Two small worm drives in a camera head, one for roll and one for tilt, need the same bracket to hold their gearmotors in line with the worm. 240 a year.

Take the worm's axis as z, with zero at the worm's middle; x runs across it and y is up. The motor's face is at z = 15, with a 4 mm pilot and two M1.6 threads at x = -4.5 and 4.5. One motor is 16 mm round, the other 12 wide and 10 high. The worm's collar, 7 across, ends at z = 11.6.

The bracket stands in a milled seat at y = -4.9, from x = -6.52 to 13.22 and z = 11.7 to 26.3, which sets the worm's distance from its wheel. A lid passes at y = 5.2; on the tilt drive its side wall stands at x = -6.5, from y = -4.3 up. Screws can only be reached from above. The torque is at most 0.04 N m, in dry gas.

Loads are tiny; position is what matters, because the mesh depends on it. I mill the bracket from aluminium bar, since a bent sheet would not hold the seat's width and the motor's height closely enough.

It is 19.7 wide and so fits the seat with 0.04 mm to spare. The end plate is 1.5 thick. Between collar and motor there are 3.4 mm, and the M1.6 heads need 1.6 of them, which leaves 0.3 clear of the turning worm. The pilot's hole is reamed to 4.05, which holds the motor within 0.025 of the axis. A hole of 4.2 would let it sit 0.1 off, five times the 0.02 that the seat allows to either side.

The foot runs back beside the motor, not under it, because the motors fill the space below the axis. It starts at x = 8.2, just clear of the 16 mm motor's 8 mm radius. It is 5 wide and 3 high, with two holes for M2 screws driven from above.

The plate rises to y = 4.3, under the lid. At x = -6.5 its edge would touch the lid's side wall, with nothing to spare. Above y = -4.4 that edge is therefore milled back by 0.4, to x = -6.1; below, it keeps its width for the seat.

The part in FreeCAD (millimetres):

```python
"""Motor frame."""

import FreeCAD as App
import Part
from FreeCAD import Vector

Y, Z = Vector(0, 1, 0), Vector(0, 0, 1)  # x runs across the worm, y up, z along it to the motor
SIDES = (-1, 1)
CLEAR = {1.6: 1.8, 2: 2.4, 2.5: 2.9, 3: 3.4, 4: 4.5, 5: 5.5, 6: 6.6}
WORM_HIGH = 4.3
SMALL_MOTOR_Z = 15  # motor face from the worm's middle
FRAME_X = (-6.5, 13.2)
SEAT_DEEP = 0.6
LID_GAP, STEP_UNDER = 0.4, 0.1  # from the plate's edge to the lid's side wall; the step lies so far below the seat's mouth
FRAME_SCREWS = [(10.7, 17), (10.7, 21.7)]
WORM_FOOT = WORM_HIGH + SEAT_DEEP


def holes(d, depth, points, outward=Z):
    """Cylinders to cut, sunk from each point of a face."""
    return [Part.makeCylinder(d / 2, depth, Vector(*p), -outward) for p in points]


def make_motor_frame():
    """About the middle of a head worm; it stands on y = -WORM_FOOT."""
    frame = Part.makeBox(FRAME_X[1] - FRAME_X[0], WORM_FOOT + WORM_HIGH, 1.5,
                         Vector(FRAME_X[0], -WORM_FOOT, SMALL_MOTOR_Z - 1.5))
    frame = frame.cut(Part.makeBox(20, 20, 20, Vector(FRAME_X[0] + LID_GAP - 20, -WORM_HIGH - STEP_UNDER,
                                                      SMALL_MOTOR_Z - 10)))  # clears the lid's side wall
    foot = Part.makeBox(5, 3, 10.7, Vector(FRAME_X[1] - 5, -WORM_FOOT, SMALL_MOTOR_Z - 1.5))
    frame = frame.fuse(foot).removeSplitter()
    cuts = holes(4.05, 1.5, [(0, 0, SMALL_MOTOR_Z)])  # reamed, to centre the motor's pilot
    cuts += holes(CLEAR[1.6], 1.5, [(s * 4.5, 0, SMALL_MOTOR_Z) for s in SIDES])
    cuts += holes(CLEAR[2], 3, [(a, 3 - WORM_FOOT, b) for a, b in FRAME_SCREWS], Y)
    return frame.cut(cuts)


result = make_motor_frame()
Part.show(result)
```
